This piece holds the two ball bearings on which a rover's arm turns, inside a nylon housing. Heights are taken from the shaft's shoulder, downward.

- Bearings: two 6005 (25 x 47 x 12 mm), one from 0 to 12 mm and one from 66 to 78 mm. A 54 mm tube spaces their inner rings.
- Housing: a 56 mm bore down to 78 mm. Above it, at 8 mm depth, lies a flat seat 89 mm across, with six M6 threads on a 72 mm circle.
- The shaft's 66 mm flange turns 2 mm above the zero height.
- The arm tilts the shaft with 100 N m, and bumps may double that.
- It works outdoors, in damp and heat; the bearings must stay tight and in line.
- One is needed a year.

The tilt puts 100 N m / 66 mm = 1.5 kN on each bearing, and 3 kN in a bump. Nylon creeps and swells, so a bearing pressed straight into the housing would work loose. An aluminium liner takes the press fit and spreads the load along the housing's whole bore.

It is turned in two set-ups. Each end has a seat 46.98 mm across and 12 mm deep, 0.02 mm tight on the bearing. The shoulders between them are 54 mm apart, like the spacer tube, and are bored 41 mm to clear the inner rings. The body is 55.94 mm across, which slides into the housing and leaves a wall of about 4.5 mm round the bearings.

An 88 mm flange, 8 mm thick, fills the housing's seat. Its six M6 screws are countersunk, because the shaft's flange passes only 2 mm above.

CAD program (CadQuery, mm):

```python
"""Turret liner."""

import cadquery as cq

CLEAR = {3: 3.4, 4: 4.5, 5: 5.5, 6: 6.6, 8: 9}  # ISO 273 medium
LEAD_IN = 0.5
PRESS = 0.02
BEARINGS = {  # bore, outer, width, ring: across the inner ring
    "6001": (12, 28, 8, 17.1),
    "6005": (25, 47, 12, 32),
    "6204": (20, 47, 14, 28.6),
    "6810": (50, 65, 7, 55.2),
    "6901": (12, 24, 6, 15.8),
    "6902": (15, 28, 7, 19.2),
}
HOUSING_BOTTOM = -78
LINER_D, LINER_FLANGE, LINER_FLANGE_T, LINER_CIRCLE = 56, 88, 8, 72  # holds both bearings inside the nylon


def sunk(d):
    """Diameters of the hole and the countersink for an ISO 10642 screw."""
    return CLEAR[d], 2 * 1.12 * d


bore, outer, wide, ring = BEARINGS["6005"]
seat, body = (outer - PRESS) / 2, LINER_D / 2 - 0.03
liner = (
    cq.Workplane("XZ")
    .polyline([
        (seat + LEAD_IN, HOUSING_BOTTOM),
        (body - 1, HOUSING_BOTTOM),
        (body, HOUSING_BOTTOM + 1),
        (body, -LINER_FLANGE_T),
        (LINER_FLANGE / 2 - LEAD_IN, -LINER_FLANGE_T),
        (LINER_FLANGE / 2, -LINER_FLANGE_T + LEAD_IN),
        (LINER_FLANGE / 2, -LEAD_IN),
        (LINER_FLANGE / 2 - LEAD_IN, 0),
        (seat + LEAD_IN, 0),
        (seat, -LEAD_IN),
        (seat, -wide),
        (20.5, -wide),
        (20.5, HOUSING_BOTTOM + wide),
        (seat, HOUSING_BOTTOM + wide),
        (seat, HOUSING_BOTTOM + LEAD_IN),
    ])
    .close()
    .revolve(360, (0, 0, 0), (0, 1, 0))
    .faces(">Z")
    .workplane(origin=(0, 0, 0))
    .polarArray(LINER_CIRCLE / 2, 0, 360, 6)
    .cskHole(*sunk(6), 90, depth=LINER_FLANGE_T)
)

result = liner
```
